The tail of a 3 kg cleaning robot rests on one trailing, swivelling roller, and that roller is yours.

Its fork holds a fixed steel axle, 3.0 mm across, 12 mm above the floor. The fork's cheeks stand 16.8 mm apart, and its roof is 14.7 mm above the axle. The fork swivels freely about an upright axis 6 mm ahead of the axle, and the roller must not resist that on hard floor or on short pile.

It carries 10 N at up to 0.3 m/s, daily, through dust, grit and hair, and gets no oil. The yearly number is 100,000.

The axle's height fixes the radius at 12 mm. At 0.3 m/s the roller turns at about 240 rpm. The bore is 3.2 mm and 16 mm long, so the pressure is only 10/(3 x 16) = 0.2 MPa. Plain nylon on steel bears that dry, without a bearing.

The tread is crowned and falls 1.6 mm toward each edge. On a hard floor it touches near its middle, so it scrubs little as the fork swivels. The width of 16 mm leaves 0.4 mm to each cheek and spreads the load on pile.

A solid roller would sink and cool slowly. Both sides are therefore hollowed to a 2 mm web, with a hub of 6.6 mm and a rim that is 1.4 mm thick at its edge. The piece is the same on both sides and is injection moulded, with the parting on the equator, where the crown lets both mould halves open.

The part in CadQuery (millimetres):

```python
"""Caster roller. Its axle lies along z, and the origin is in the roller's middle, 12 mm above the floor in use."""

import math
import cadquery as cq

DRAFT = 1.0
PLAY = 0.2  # running clearance of a moulded bore
CASTER_R = 12.0
CASTER_W = 16.0
CASTER_AXLE_D = 3.0

half, bore = CASTER_W / 2, (CASTER_AXLE_D + PLAY) / 2

roller = (
    cq.Workplane("XZ")
    .moveTo(CASTER_R - 1.6, half)
    .threePointArc((CASTER_R, 0), (CASTER_R - 1.6, -half))
    .lineTo(bore, -half)
    .lineTo(bore, half)
    .close()
    .revolve(360, (0, 0), (0, 1))
)

# ring pocket between hub and rim, narrowing toward the web
hub_r, rim_r, web = 6.6 / 2, CASTER_R - 3, 1.0
slope = (half - web) * math.tan(math.radians(DRAFT))
pocket = (
    cq.Workplane("XZ")
    .polyline([(hub_r, half), (rim_r, half), (rim_r - slope, web), (hub_r + slope, web)])
    .close()
    .revolve(360, (0, 0), (0, 1))
)

result = roller.cut(pocket).cut(pocket.mirror("XY"))
```
